We need the lid of a pluggable fibre-optic module's housing, 50,000 a year, at 0 to 70 °C. From the front face (x), centreline (y) and the seam with the shell (z), its cage section, from x 19.4 back, is 18.35 wide, top at z 3.25, side flaps pull at x 38 with 125 N, and the host's connector begins at x 64.7, around a 1.0 mm board on the seam, 12.1 wide to x 41.4 and 16.4 behind, with a 2 mm screw hole at x 62.8, ending at x 70.1. Under it lie two LC ports, 4.69 square at y ±3.125; 4.2 mm receptacle flanges at x 12.9 to 14.5; optical boxes up to z 1.7 under 0.8 mm heat pads; shell blocks to z 1.75 at x 11.2 to 14.8, outside y ±5.5; and release arms outside y ±8.65 (±7.75 from x 27.5 to 38), top edge z 1.7 (2.3 at x 34.6 to 37.6), dropping to 0.65 ahead of x 2.9, which it stops after 1.5 mm forward. Shell tongues rise to z 1.0 at y ±6.15 to 6.85, x 14.5 to 41.2. On them, and on the board's edges at y ±7.4 to 8.2, x 43 to 64, the lid presses 0.8 mm shield gaskets to 0.6. It also presses 1.0 mm absorber pads to 0.8 on the board at x 62.1 to 64.1, and holds a 1.0 mm gasket squeezed to 0.8 ahead of the receptacle flanges.

The lid has to form half of each port and half of each latch shoulder, so it is a zinc die casting, nickel plated, and not a pressing. It has no undercuts, and its screw holes are cored.

The ceiling is 0.75 mm thick, less 0.1 mm in a shallow recess on top. That puts its inside at z 2.5 and leaves the 0.8 mm the pads need above the boxes. Each shoulder face is about 1.3 x 1.85 mm, but the arm covers its inner half. The 0.64 x 1.85 mm left for the flap would see 106 MPa if it took the whole 125 N.

Slotted rails cover the arms. At the front they reach lower, and their slanted step meets the arms' step after 1.5 mm. Three M1.6 screws hold the lid, two into the shell's blocks and one at the rear, with 0.5 mm heads in 0.7 mm sinks. The rear screw's boss presses on the board and is cut flat at x 64.5, clear of the connector. A thin guard covers the contacts.

The part in FreeCAD (millimetres):

```python
"""Cover, seam side down. z starts at the underside of the shell's nose, so the seam, the brief's z 0, lies at 6.55."""

import FreeCAD as App
import Part
from FreeCAD import Vector
from math import atan2, copysign, degrees, radians, tan

WIDTH, HEIGHT, PLUG_IN = 18.35, 8.5, 52.4
NOSE, NOSE_RISE = 19.4, 1.5
BASE = 1.3  # the heat face, above the nose's underside
HALF, TOP, TIP = WIDTH / 2, BASE + HEIGHT, NOSE + PLUG_IN
STOP = TIP - 4.2
SHOULDER = STOP - 29.6  # the cage's flaps catch here
RELIEF, RELIEF_ANGLE = 0.25, 30  # the shoulders' bevel, which a lifted flap rides over
REAR_LIMIT = STOP - 2.9 - 0.2  # the host's connector begins 2.9 before the stop face
CARD_END = STOP + 2.5
CARD_W = 16.4
CARD_T = 1.0
SEAM = TOP - 2.25 - CARD_T  # shell and cover meet in the plane of the card's face
WALL_END = 64.1
GUARD_W = 13.7
LEAD = 0.4
CEILING = TOP - 0.75
END_WALL = 2
DRAFT = 0.6
CORE_DRAFT = 2
PLAY = 0.1
PORT, PORT_PITCH, CATCH = 4.69, 6.25, 2
PORT_END = CATCH + 9.1
PORT_CORNER = 0.15
PORTS = (-PORT_PITCH / 2, PORT_PITCH / 2)  # transmit, receive
RIB = 1
RIB_LEAD = 0.3
SADDLE_D = 3.15
PAD_T = 1
SQUEEZE = 0.2
FLANGE_D = 4.2
FLANGE_L = 1.6
CHAMBER = PORT_END + RIB
FLANGE_X = CHAMBER + PAD_T - SQUEEZE
CHAMBER_END, CHAMBER_HALF = FLANGE_X + FLANGE_L, 5.4
BOX_X = 17.5
BOARD_NECK = 6.05
BOARD_WIDENS = 41.4
ROOM = BOARD_NECK + PLAY
LEDGE = 7.4
TONGUE_W, TONGUE_END = 0.7, BOARD_WIDENS - 2 * PLAY
TONGUE_Y = ROOM + TONGUE_W / 2
STRIP = 0.8
STRIP_X = 43
REBATE = SEAM + CARD_T + STRIP - SQUEEZE
EXIT_W = 13.6
SINK_D, SINK, CLEAR_D = 2.8, 0.7, 1.8  # depth and bore
NOSE_SCREW_X, NOSE_SCREW_Y, REAR_SCREW_X = 13, 6.9, 62.8
KEY_L = 3.6
KEY_BEVEL = 1.1
SINK_WALL = 0.7
SCREWS = [(NOSE_SCREW_X, -NOSE_SCREW_Y, TOP + NOSE_RISE - SINK), (NOSE_SCREW_X, NOSE_SCREW_Y, TOP + NOSE_RISE - SINK), (REAR_SCREW_X, 0, TOP - SINK)]
SHEET = 0.5
STROKE = 1.5
RUN = 0.15
ARM_Y = 8.9
ARM_Z = 5.45
ARM_H = 5.6
ARM_HIGH = ARM_Z + ARM_H / 2
ARM_END = SHOULDER - 0.4
GROOVE, GROOVE_TOP = ARM_Y - SHEET / 2 - RUN, ARM_HIGH + RUN
DIP, DIP_FROM, DIP_TO = 0.9, 29, 35
LUG_X = ARM_END - 1.5
LUG_H = 0.6
LUG_PLAY = 0.05
STEP_X, STEP_RUN, EAR_HIGH = 2.9, 0.5, 7.2  # the slanted step that ends the stroke
LABEL_X, LABEL_L, LABEL_W, LABEL_T, LABEL_CORNER = 46.2, 26.8, 15.4, 0.1, 1
UP = Vector(0, 0, 1)


def both_sides(half):
    """The closed outline of which half lies at +y."""
    return [*half, *((x, -y) for x, y in reversed(half))]


def oblong(x0, x1, width, y=0):
    return [(x0, y - width / 2), (x1, y - width / 2), (x1, y + width / 2), (x0, y + width / 2)]


def polygon_face(points):
    return Part.Face(Part.makePolygon([*points, points[0]]))


def fillet_level(part, z, radius):
    """Rounds all edges that lie at height z."""
    edges = [e for e in part.Edges if all(abs(v.Z - z) < 1e-4 for v in e.Vertexes)]
    return part.makeFillet(radius, edges)


def prism(outline, z0, z1, angle=DRAFT, corner=0, end=0):
    """A convex outline carried from z0 to z1, narrowing by its draft; corner rounds its corners, end its far edges."""
    points = [Vector(x, y, 0) for x, y in outline]
    if (points[1] - points[0]).cross(points[2] - points[1]).z < 0:
        points.reverse()  # counterclockwise
    height = abs(z1 - z0)
    far_corner = corner - height * tan(radians(angle))
    near, far, rounds = [], [], []
    for before, point, after in zip(points[-1:] + points[:-1], points, points[1:] + points[:1]):
        n0 = (point - before).cross(UP).normalize()  # outward normals of the two sides that meet here
        n1 = (after - point).cross(UP).normalize()
        mitre = (n0 + n1) * (1 / (1 + n0.dot(n1)))
        centre = point - mitre * corner
        for section, z, radius in ((near, z0, corner), (far, z1, far_corner)):
            middle = centre + UP * z
            if corner:
                section.extend([middle + n0 * radius, middle, middle + n1 * radius])
            else:
                section.append(middle + mitre * radius)
        if corner:
            low, high = (corner, far_corner) if z1 > z0 else (far_corner, corner)
            foot = centre + UP * min(z0, z1)
            sector = Part.makeCone(low, high, height, foot, UP, degrees(n0.getAngle(n1)))
            rounds.append(sector.rotated(foot, UP, degrees(atan2(n0.y, n0.x))))
    faces = [polygon_face(near), polygon_face(far)]
    for i in range(len(near)):
        faces.append(polygon_face([near[i - 1], near[i], far[i], far[i - 1]]))
    part = Part.makeSolid(Part.makeShell(faces))
    if corner:
        part = part.multiFuse(rounds).removeSplitter()
    if end:
        part = fillet_level(part, z1, end)
    return part


def crossbar(profile, half):
    """A profile in x and z, carried across the part to half on either side."""
    return polygon_face([Vector(x, -half, z) for x, z in profile]).extrude(Vector(0, 2 * half, 0))


# The walls' plan in three convex pieces: between the arms, along their dip, behind the shoulders
WALL_FRONT = both_sides([(0, GROOVE), (DIP_FROM - STROKE, GROOVE), (2 * DIP_TO - DIP_FROM - STROKE, GROOVE - 2 * DIP)])
WALL_DIP = oblong(DIP_FROM - STROKE, SHOULDER + 1, 2 * (GROOVE - DIP))
WALL_REAR = both_sides([(SHOULDER, HALF - RELIEF), (SHOULDER + RELIEF / tan(radians(RELIEF_ANGLE)), HALF), (WALL_END - LEAD, HALF), (WALL_END, HALF - LEAD)])
ROOM_END, FLARE = WALL_END - END_WALL, LEDGE - ROOM
ROOM_WIDENS = BOARD_WIDENS + 2 * PLAY
ROOM_FRONT = oblong(CHAMBER_END + RIB, ROOM_WIDENS + 2 * FLARE, 2 * ROOM)
ROOM_REAR = both_sides([(ROOM_WIDENS - FLARE, ROOM - FLARE), (ROOM_WIDENS + FLARE, LEDGE), (ROOM_END - FLARE, LEDGE), (ROOM_END, ROOM)])


def board_room():
    """Room for optics and board, wider where the board widens."""
    room = prism(ROOM_FRONT, SEAM, CEILING, CORE_DRAFT, 0.8).fuse(prism(ROOM_REAR, SEAM, CEILING, CORE_DRAFT, 0.8)).removeSplitter()
    inner_corners = [
        e for e in room.Edges
        if abs(e.CenterOfMass.x - ROOM_WIDENS) < 0.3 and abs(e.CenterOfMass.y) < LEDGE and SEAM + 1 < e.CenterOfMass.z < CEILING - 1
    ]
    return fillet_level(room.makeFillet(0.8, inner_corners), CEILING, 0.4)


def port_room(way):
    """What one casting (way: -1 the shell, 1 the cover) leaves free for plugs, receptacles and gasket."""
    room = prism(oblong(CHAMBER, CHAMBER_END, 2 * CHAMBER_HALF), SEAM, SEAM + way * (FLANGE_D / 2 + PLAY), corner=0.4, end=0.3)
    ramp = crossbar(  # a ramp squeezes the gasket as it goes in
        [(CHAMBER - RIB_LEAD, SEAM), (CHAMBER + 2 * RIB_LEAD, SEAM), (CHAMBER + 2 * RIB_LEAD, SEAM + way * 6 * RIB_LEAD)],
        CHAMBER_HALF - PLAY if way < 0 else NOSE_SCREW_Y,  # the cover's runs out into the keys' pockets
    )
    room = room.fuse(ramp)
    for y in PORTS:
        room = room.fuse(prism(oblong(-1, PORT_END, PORT, y), SEAM, SEAM + way * PORT / 2, corner=PORT_CORNER, end=0.1))
        room = room.fuse(Part.makeCylinder(SADDLE_D / 2, BOX_X - PORT_END + 1, Vector(BOX_X, y, SEAM), Vector(-1, 0, 0)))
    return room


def key_plan(side, outer, play=0):
    """A nose screw's key or, with play, its pocket; the bevel leaves the cover a wall at the port's corner."""
    x0, x1, inner = NOSE_SCREW_X - KEY_L / 2 - play, NOSE_SCREW_X + KEY_L / 2 + play, CHAMBER_HALF + PLAY - play
    return [(x, side * y) for x, y in ((x0, inner + KEY_BEVEL), (x0 + KEY_BEVEL, inner), (x1, inner), (x1, outer), (x0, outer))]


def lug_slot(side, rail, play):
    """The slot in a rail's face in which a lug runs; its outer wall keeps the spring from spreading the arm."""
    inner, outer = GROOVE - DIP, ARM_Y - DIP + SHEET / 2 + play
    return prism(oblong(LUG_X - STROKE - 2 * RUN, SHOULDER, outer - inner, side * (inner + outer) / 2), rail, rail + copysign(LUG_H, rail - ARM_Z), CORE_DRAFT, 0.2)


def lead_in(x, z):
    """The wedge that bevels a leading edge of the heat face or the label face."""
    return crossbar([(x - LEAD, z), (x + 1, z), (x, z + copysign(LEAD, SEAM - z))], 2 * WIDTH)


def screw_hole(x, y, z):
    """A screw's sink above z and its clearance hole below, each drafted towards its own side."""
    slope = tan(radians(CORE_DRAFT))
    sink = Part.makeCone(SINK_D / 2 - SINK * slope, SINK_D / 2, SINK, Vector(x, y, z))
    clearance = Part.makeCone(CLEAR_D / 2 + (z - SEAM) * slope, CLEAR_D / 2, z - SEAM, Vector(x, y, SEAM))
    return sink.fuse(clearance)


cover = prism(oblong(0, WALL_END - 1, WIDTH), TOP, EAR_HIGH + RUN)  # rails over the arms
# they reach lower at the front, where they stop the slider
slant = STEP_RUN / (ARM_HIGH - EAR_HIGH)
cover = cover.cut(crossbar(
    [(STEP_X - STROKE, EAR_HIGH), (SHOULDER + 1, EAR_HIGH), (SHOULDER + 1, GROOVE_TOP), (STEP_X - STROKE + STEP_RUN + slant * RUN, GROOVE_TOP)],
    WIDTH,
))
for plan in (WALL_FRONT, WALL_DIP, WALL_REAR):
    cover = cover.fuse(prism(plan, TOP, SEAM))
cover = cover.cut(lead_in(WALL_END, TOP)).removeSplitter()
inset = NOSE_RISE * tan(radians(DRAFT))
nose = Part.makeWedge(0, TOP, -HALF, inset - HALF, inset, NOSE, TOP + NOSE_RISE, HALF, HALF - inset, NOSE - inset)
nose = nose.rotated(Vector(0, 0, 0), Vector(1, 0, 0), 90)  # a wedge narrows along y
cover = cover.fuse(fillet_level(nose, TOP + NOSE_RISE, 0.2))
cover = cover.fuse(prism(oblong(ROOM_END, CARD_END, GUARD_W), TOP, CEILING, corner=0.6))  # guard over the contacts
cover = cover.cut(lead_in(CARD_END, TOP))
cover = cover.cut(prism(oblong(LABEL_X - LABEL_L / 2 - 0.2, LABEL_X + LABEL_L / 2 + 0.2, LABEL_W + 0.4), TOP, TOP - LABEL_T, corner=LABEL_CORNER + 0.2))
cover = cover.removeSplitter()

# Room for optics and board. Two lands and the rear boss clamp the board; behind the lands lie gaskets and absorbers
cover = cover.cut(board_room())
rebates = [(CHAMBER_END + RIB, 2 * (ROOM + TONGUE_W + PLAY), REBATE), (TONGUE_END, CARD_W + 3 * PLAY, SEAM + CARD_T),  # tongues and their gaskets; board
           (STRIP_X - PLAY, CARD_W + 3 * PLAY, REBATE), (ROOM_END - 2, EXIT_W, SEAM + CARD_T + PAD_T - SQUEEZE)]  # the board's gaskets; absorbers
for x, width, z in rebates:
    cover = cover.cut(prism(oblong(x, WALL_END + 1, width), SEAM, z, corner=0.2))
boss_r, boss_h = SINK_D / 2 + SINK_WALL, CEILING - SEAM - CARD_T
boss = Part.makeCone(boss_r - boss_h * tan(radians(CORE_DRAFT)), boss_r, boss_h, Vector(REAR_SCREW_X, 0, SEAM + CARD_T))
boss = boss.common(prism(oblong(REAR_SCREW_X - 5, REAR_LIMIT, 10), CEILING, SEAM + CARD_T, CORE_DRAFT))
cover = cover.fuse(boss)
cover = cover.cut(port_room(1))
cover = cover.cut(prism(oblong(CHAMBER, CHAMBER_END, WIDTH), SEAM, GROOVE_TOP))  # it opens into the pockets for the shell's keys
for side in (-1, 1):
    cover = cover.cut(prism(key_plan(side, WIDTH, PLAY), SEAM, GROOVE_TOP, CORE_DRAFT))
    cover = cover.cut(prism(oblong(CHAMBER_END, CHAMBER_END + 2 * RIB, TONGUE_W + 2 * PLAY, side * TONGUE_Y), SEAM, REBATE))  # the tongue passes the rib
    cover = cover.cut(lug_slot(side, GROOVE_TOP, LUG_PLAY + PLAY))  # wider by the cover's play on the shell
for x, y, z in SCREWS:
    cover = cover.cut(screw_hole(x, y, z))

result = cover.removeSplitter()
Part.show(result)
```
